The electronics bay of a crop-spraying drone must breathe as it warms and cools, while spray stays out. A breathable membrane does the sealing; this part guards it from outside.

- It fills a 42 mm round hole in the canopy, whose wall is 2 mm of white ASA, and must end flush on both faces.
- The membrane, 48 mm across, is stuck to the inside over part and wall together.
- Open area: at least 150 mm².
- No opening wider than 4 mm, so that a washing jet can't strike the membrane in full.
- It is permanently fixed and sees sun, pesticide mist and daily hosing.

Make 400 a year, two for each drone.

Flush on both faces in a 2 mm wall means a 2 mm disc. ASA is the canopy's own plastic, so the disc can be solvent-welded in, weathers alike and needs no screws.

It is cut by laser from flat sheet. At 41.9 mm across it drops into the 42 mm hole with 0.05 mm all round, which the solvent bridges.

Nineteen holes of 3.5 mm lie on a 6.5 mm triangular pitch. They give 19 × 9.62 = 183 mm² of opening and leave 3 mm webs that back the membrane. The pattern stops about 6 mm short of the rim, which leaves a plain band for the weld and for the membrane's adhesive.

The model, in build123d:

```python
"""Vent. A perforated disc, solvent-welded flush into the canopy's wall."""

from math import radians, sin
from build123d import *

SKIN = 2
VENT_D = 42
VENT_PITCH = 6.5
VENT_HOLE = 3.5
UP = (Align.CENTER, Align.CENTER, Align.MIN)
VENT_HOLES = [(VENT_PITCH * (i + j / 2), VENT_PITCH * j * sin(radians(60))) for i in range(-2, 3) for j in range(-2, 3) if abs(i + j) <= 2]

with BuildPart() as vent:
    Cylinder(VENT_D / 2 - 0.05, SKIN, align=UP)
    with Locations(*VENT_HOLES):
        Hole(VENT_HOLE / 2)

result = vent.part
```
